The pad is the top plate of a lifting bar that rises under a pallet in a shuttle. A steel tube, 63.5 x 25.4 x 4.8 mm and 980 long, runs along its underside, with 6.35 end plates beside and beyond the tube. The bar rests on supports 1,052 apart and carries up to 9.9 kN from a pallet 1,000 long. It moves up and down in an opening 122 wide and 1,120 long. Measured from the bar's middle, M8 screws with heads 14 across and 4.4 high stand on the end plates at x = ±443, y = −47, and must not rise above the pad. A non-slip tread, 3.04 thick, lies on top, held by flush countersunk M4 x 8 screws at x = 0 and ±424.3, y = ±47. We need 400 a year.

The pad works as the upper flange of the bar. Alone, the tube has a second moment of about 64,000 mm⁴; with a pad of 118 x 6.35 it has 158,600, so the bar sags far less under the pallet. The load bends it with 9,900 x (1,052/4 − 1,000/8) = 1.37 kN m, and the pad's top edge sees 1.37 million x 10.9/158,600 = 94 MPa. S355 carries that easily and welds to the tube.

A width of 118 leaves 2 on each side of the opening. The length of 1,016 supports the whole pallet.

The thickness of 6.35 also hides the 4.4 screw heads in two 15 holes, and gives the six M4 screws 8 − 3.04 = 4.96 of thread, or 1.2 diameters of grip, which is enough in steel; their tips stop 1.4 short of the pad's underside. So the tread can lie flat, and no nuts are needed where the end plates would be in the way. The plate is laser-cut and tapped in a jig.

The part in CadQuery (millimetres):

```python
"""Bar pad."""

import math
import cadquery as cq

LIGHT = 6.35
BAR_Y = 291
BAR_W = 118
TREAD_L = 1016
CELL = 60
TREAD_SCREWS = [(k * CELL * math.sqrt(2), s * 47) for k in (-5, 0, 5) for s in (-1, 1)]
PIN_AT = (443, 244)

PIN_HOLES = [(s * PIN_AT[0], PIN_AT[1] - BAR_Y) for s in (-1, 1)]

pad = (
    cq.Workplane("XY")
    .rect(TREAD_L, BAR_W)
    .pushPoints(PIN_HOLES)
    .circle(15 / 2)  # the guide pins' screws lie sunk in these
    .pushPoints(TREAD_SCREWS)
    .circle(4 / 2)
    .extrude(LIGHT)
)

result = pad
```
